- Closes one end of a 1U rack power strip and hangs it on the rack post.
- Datum: the housing's end face and front plane. The housing is 44.3 mm high and 44.4 mm deep, narrowing to 39 mm high between 27 and 33 mm depth.
- Two ST2.9 countersunk screws enter the housing 24.5 mm deep, 16.5 mm above and below centre. Heads, on toothed cone washers, must end flush.
- The post's edge is 12.5 mm outboard of the end face. Its M6 holes are 20.05 mm outboard, at 15.875 mm pitch.
- It presses on the front plates' rails, which end 5 mm deep.
- Limits: 44.45 mm high, 28.8 mm outboard.
- Worst load: 86 N toward the rack, borne at the post's edge.
- It must be bonded to earth through its screws.
- 60,000 a year.

One bend does both jobs: a leg covers the housing's end and a flange stands out to the post. I take 2 mm galvanised steel from a progressive die, tumbled and powder coated. The load bends the root by 86 x 11.5 N·mm on a section of 43.65 x 2² / 6 = 29.1 mm³, or 34 MPa, which is low for this steel.

The inside bend radius is 1.6 mm. The outside of the bend clears the housing's end down to 4.1 mm depth, so the leg still meets the last 0.9 mm of the rails.

Three slots, 17.5 x 6.6 mm, start 2.4 mm beyond the bend and leave 5 mm of metal at the outer edge. They take the M6 screws with most of their adjustment inward.

The screw holes are 4.2 mm with 6.9 mm countersinks, large enough for the washers, whose teeth bite into the zinc. The leg follows the housing's step, slightly inside its outline.

CAD program (OpenSCAD, mm):

```openscad
// Ear. The leg closes the housing's end at z = 0; the slotted flange stands out from its front edge.

$fn = 96;
EPS = 0.01;

WIDTH = 482;
HEIGHT = 44.3;  // 44.4 high over the powder coat
DEPTH = 44.4;
LENGTH = 425;
BACK_H = 39;
STEP_FROM = 27;  // depths between which the sides step in
STEP_TO = 33;
BACK_R = 1;
PORT_Y = 16.5;
PORT_DEPTH = 24.5;
EAR_H = 43.65;
EAR_T = 2;
EAR_BEND = 1.6;
EAR_R = 6;
EAR_SET = 0.5;
EAR_REACH = (WIDTH - LENGTH) / 2;
SLOT_L = 17.5;
SLOT_W = 6.6;
SLOT_SPAN = 472;
SLOT_PITCH = 31.75 / 2;
SLOT_Z = (SLOT_SPAN - LENGTH - SLOT_L) / 2;
EAR_HOLE = 4.2;  // two countersunk screws in each leg, on toothed cone washers that bond the ear
EAR_SINK = 6.9;

// Points of a quarter arc or less, from angle a to angle b.
function arc(centre, r, a, b, n = $fn / 4) =
    [for (i = [0:n]) let (t = a + (b - a) * i / n) centre + r * [cos(t), sin(t)]];

// Points of the upper side, from the front to the rounded back: [x, y], with x up and y toward the front.
function side_line(height, front) =
    let (step = (HEIGHT - BACK_H) / 2)
    concat(
        [[height / 2, -front], [height / 2, -STEP_FROM], [height / 2 - step, -STEP_TO]],
        arc([height / 2 - step - BACK_R, -DEPTH + BACK_R], BACK_R, 0, -90)
    );

// Sheet bent from the leg up into the flange.
module bent() {
    front = -EAR_SET;
    back = -EAR_SET - EAR_T;
    centre = [back - EAR_BEND, EAR_T + EAR_BEND];
    rotate([90, 0, 90])
        linear_extrude(EAR_H + 2 * EPS, center = true)
            polygon(concat(
                [[-DEPTH - EPS, 0]],
                arc(centre, EAR_BEND + EAR_T, -90, 0),
                [[front, EAR_REACH], [back, EAR_REACH]],
                arc(centre, EAR_BEND, 0, -90),
                [[-DEPTH - EPS, EAR_T]]
            ));
}

// Outline of the leg, as high as the flange reaches.
module leg() {
    side = side_line(EAR_H, EAR_SET - EPS);
    translate([0, 0, -EPS])
        linear_extrude(EAR_REACH + 2 * EPS)
            polygon(concat(
                side,
                [for (i = [len(side) - 1:-1:0]) [-side[i][0], side[i][1]]]
            ));
}

module slots() {
    for (i = [-1:1])
        translate([i * SLOT_PITCH, SLOT_Z])
            hull()
                for (s = [-1, 1])
                    translate([0, s * (SLOT_L - SLOT_W) / 2])
                        circle(d = SLOT_W);
}

// Waste outside the flange's rounded corners.
module corners() {
    for (m = [0, 1])
        mirror([m, 0])
            translate([EAR_H / 2 - EAR_R, EAR_REACH - EAR_R])
                difference() {
                    square(EAR_R + EPS);
                    circle(r = EAR_R);
                }
}

// Countersunk hole, down from z = 0 through the sheet.
module csk_hole() {
    translate([0, 0, -EAR_T - EPS])
        cylinder(h = EAR_T + 2 * EPS, d = EAR_HOLE);
    translate([0, 0, -EAR_SINK / 2])
        cylinder(h = EAR_SINK / 2 + EPS, r1 = 0, r2 = EAR_SINK / 2 + EPS);
}

module ear() {
    difference() {
        intersection() {
            bent();
            leg();
        }
        rotate([90, 0, 0])
            linear_extrude(EAR_SET + EAR_T + EPS) {
                slots();
                corners();
            }
        for (x = [PORT_Y, -PORT_Y])
            translate([x, -PORT_DEPTH, EAR_T])
                csk_hole();
    }
}

ear();
```
